Cold gas has to get from a chiller's evaporator, which is fixed, to its compressor, which rocks on rubber feet.

Measured with x from the cabinet's front edge to the rear, y left from centre and z from the floor: the evaporator's elbow opens upward at x 622, y −123, and the pipe bottoms at z 392. On the compressor's side, a tee opens upward at x 510, y 135, and the pipe bottoms at z 374. Both sockets have a bore of 16 and are 12 deep, for brazing. The compressor's top is z 432; its shell reaches back to x 545, and stays 32 from the tee's upright axis. A shelf's underside is z 528, and below it a drain hose crosses from rear to front at y −21, with its underside at z 470.

A sensing bulb 60 long and a small temperature sensor are strapped to a level, straight stretch. The gas is at about 8 °C and 6 bar. Yearly need: 1,500.

The shortest pipe would be the worst one here: stiff, with the compressor's rocking going straight into the brazed joints. I spend length on purpose.

The line rises by 48 to z 440, crosses by 258, comes forward by 112 and drops by 66 into the tee. With legs along all three axes, a push from any side bends or twists a leg, and none is simply pulled. The level crossing also has 210 of straight pipe between its bends, ample for bulb and sensor.

It's copper tube, 15.88 × 1, which fits the 16 sockets and brazes well. The radius is 24, so 24 of straight pipe remain at the evaporator's end, twice the socket's depth.

At z 440 the pipe's top is 80 below the shelf, but only 22 below the drain hose. Insulation against dew can be 8 thick, which leaves 14 under the hose. The pipe's underside is level with the compressor's top, so the line runs behind and beside the shell, never over it: with that insulation, 16 remain between them.

The model, in build123d:

```python
"""Suction line."""

from build123d import *

UP = (0, 0, 1)
LEFT = (0, 1, 0)
CUT = Mode.SUBTRACT
SUCTION_AT = (510, 135, 236)
EVAP_Y = -159
EVAP_Z = 254.5
PORT_U = 36
PORT_V = 121.5
STUB_END = 640
SOCKET = 12
GAS_Y = EVAP_Y + PORT_U
HIGH_PORT = EVAP_Z + PORT_V
PIPE_D = 15.88
TEE_SEAT = 9
TEE_PITCH = 46
SUCTION_RUN = 440


def piped(points, d, wall, r):
    """A tube along a line of points, with bends of radius r."""
    with BuildLine() as path:
        FilletPolyline(*points, radius=r) if len(points) > 2 else Line(*points)
    with BuildSketch(Plane(points[0], z_dir=Vector(points[1]) - Vector(points[0]))) as section:
        Circle(d / 2)
        if wall:
            Circle(d / 2 - wall, mode=CUT)
    sweep(section.sketch, path.wire())


def shifted(point, x=0, y=0, z=0):
    return (point[0] + x, point[1] + y, point[2] + z)


ELBOW_LEG = 28
ELBOW_SPIGOT = 30


def in_tee(at, way):
    """Where the tube ends that leaves a tee that way."""
    return tuple(Vector(at) + Vector(way) * TEE_SEAT)


SUCTION_ELBOW = (STUB_END + SOCKET - ELBOW_SPIGOT, GAS_Y, HIGH_PORT)
LOW_TAP, LOW_SWITCH_TAP = [((*SUCTION_AT[:2], 365 - k * TEE_PITCH), LEFT) for k in (0, 1)]
SUCTION_LINE = ([shifted(SUCTION_ELBOW, z=ELBOW_LEG - SOCKET), (*SUCTION_ELBOW[:2], SUCTION_RUN), (SUCTION_ELBOW[0], SUCTION_AT[1], SUCTION_RUN), (*SUCTION_AT[:2], SUCTION_RUN),
                 in_tee(LOW_TAP[0], UP)], PIPE_D, 1, 24)
line = SUCTION_LINE

with BuildPart() as tube:
    piped(*line)

result = tube.part
```
